Please design the pivot on which a small link hangs from the moving tip of a pressure gauge's tube. 200,000 are needed each year.

Take the front face of the tip's lug as datum. The lug is 0.5 mm thick and has a 2.1 mm hole. The link lies in front of it: 0.6 mm thick, with a 3.5 mm hole in an eye 6 mm across. The dial's back is 6 mm in front of the lug.

The link swings only about 3 degrees on this pivot, but it must do so without friction that shows on the dial. It pulls sideways with 0.15 N at most. The pivot is fitted once, with the link already in place, and never comes out again. The lug can get as hot as the water in the tube, 150 °C.

The pivot is never undone, so a rivet is enough: short, round, and cold-headed from brass wire, which is soft enough to be riveted over.

The danger is that riveting pinches the link. A shoulder 3.42 mm in diameter and 0.8 mm high therefore stands on the lug and takes the squeeze. The 0.6 mm link keeps 0.2 mm of end float under the head, and 0.08 mm of play in its 3.5 mm hole.

The head is 5 mm across, so it overlaps the hole by 0.75 mm all round, and it is 1.2 mm high with a 0.3 mm edge radius. That leaves 4 mm to the dial.

A 2 mm shank passes the lug's 2.1 mm hole and is set behind it to a head of 3 × 0.6 mm. Strength is no issue: 0.15 N on 3.1 mm² is 0.05 MPa in shear.

CAD program (build123d, mm):

```python
"""Link rivet."""

from build123d import *

HEAD_R = 0.3  # on the edge of a cold-formed head
CAP_T = 0.5
SHOULDER, STUD_HEAD, STUD_D, RIVET_HEAD = (3.42, 0.8), (5, 1.2), 2, (3, 0.6)
ON_BASE = (Align.CENTER, Align.CENTER, Align.MIN)


def rod(diameter, length, z=0, mode=Mode.ADD):
    """A round feature on the Z axis of the piece being built, from z upward."""
    with Locations((0, 0, z)):
        Cylinder(diameter / 2, length, align=ON_BASE, mode=mode)


with BuildPart() as rivet:
    rod(*SHOULDER)
    rod(*STUD_HEAD, SHOULDER[1])
    fillet(rivet.edges().sort_by(Axis.Z)[-1], HEAD_R)
    rod(STUD_D, CAP_T, -CAP_T)
    rod(*RIVET_HEAD, -CAP_T - RIVET_HEAD[1])

result = rivet.part
```
